A load lock chamber is pumped from below. This pipe leads from a port in its underside to a KF40 flange, where the user's pump tee is clamped on.

- Datum: the port's centre on the chamber's underside. The KF40 flange's face is 320 mm below it and 101 mm to the side, square to the port.
- A turned flange at each end has a socket for the pipe, 40.1 mm across and 4 mm deep. Each socket's floor lies 6 mm from its flange's sealing face.
- Both flanges have bores of 35 mm, which the pipe must not narrow.
- Vacuum to 0.02 mbar inside, 1 bar outside. As few seams in the vacuum wall as possible.
- Traces of chlorine and hydrogen bromide in the gas.
- 100 a year.

Every seam in a vacuum wall can leak, so the corner is bent into the pipe. A welded elbow would add two seams to the two at the flanges.

The sockets ask for a pipe of 40 mm. With a wall of 2 mm its bore is 36 mm, wider than the flanges' 35. One bar from outside gives only 0.1 × 40 / (2 × 2) = 1 MPa, so the wall is there for bending and welding, not for pressure. I choose 304L, whose low carbon keeps the weld zones resistant to the traces of process gas.

From the socket floors the legs measure 320 - 6 = 314 mm and 101 - 6 = 95 mm to the corner. The bend has a radius of 60 mm, one and a half times the diameter. That leaves 254 and 35 mm straight, so both sockets meet round, straight pipe. A mandrel inside keeps the bore open through the bend.

The model, in CadQuery:

```python
"""Far pump line.

The origin is the middle of the pipe's upper end, on the socket's floor 6 mm below the chamber's underside.
+z points down in service, and +x to the side where the KF40 flange lies.
"""

import cadquery as cq

PUMP_Y = 186
PIPE_D, PIPE_WALL = 40, 2
PIPE_BEND, PIPE_X, PIPE_END_Y, PIPE_SOCKET = 60, -320, 85, 4
FLANGE_T = 10
KF_L = 10
PIPE_LONG, PIPE_SHORT = -PIPE_X - FLANGE_T + PIPE_SOCKET, PUMP_Y - PIPE_END_Y - KF_L + PIPE_SOCKET
d = PIPE_D
wall = PIPE_WALL
radius = PIPE_BEND

path = (
    cq.Workplane("XZ")
    .moveTo(0, 0)
    .lineTo(0, PIPE_LONG - radius)
    .tangentArcPoint((radius, PIPE_LONG), relative=False)
    .lineTo(PIPE_SHORT, PIPE_LONG)
)

tube = cq.Workplane("XY").circle(d / 2).circle(d / 2 - wall).sweep(path)

result = tube
```
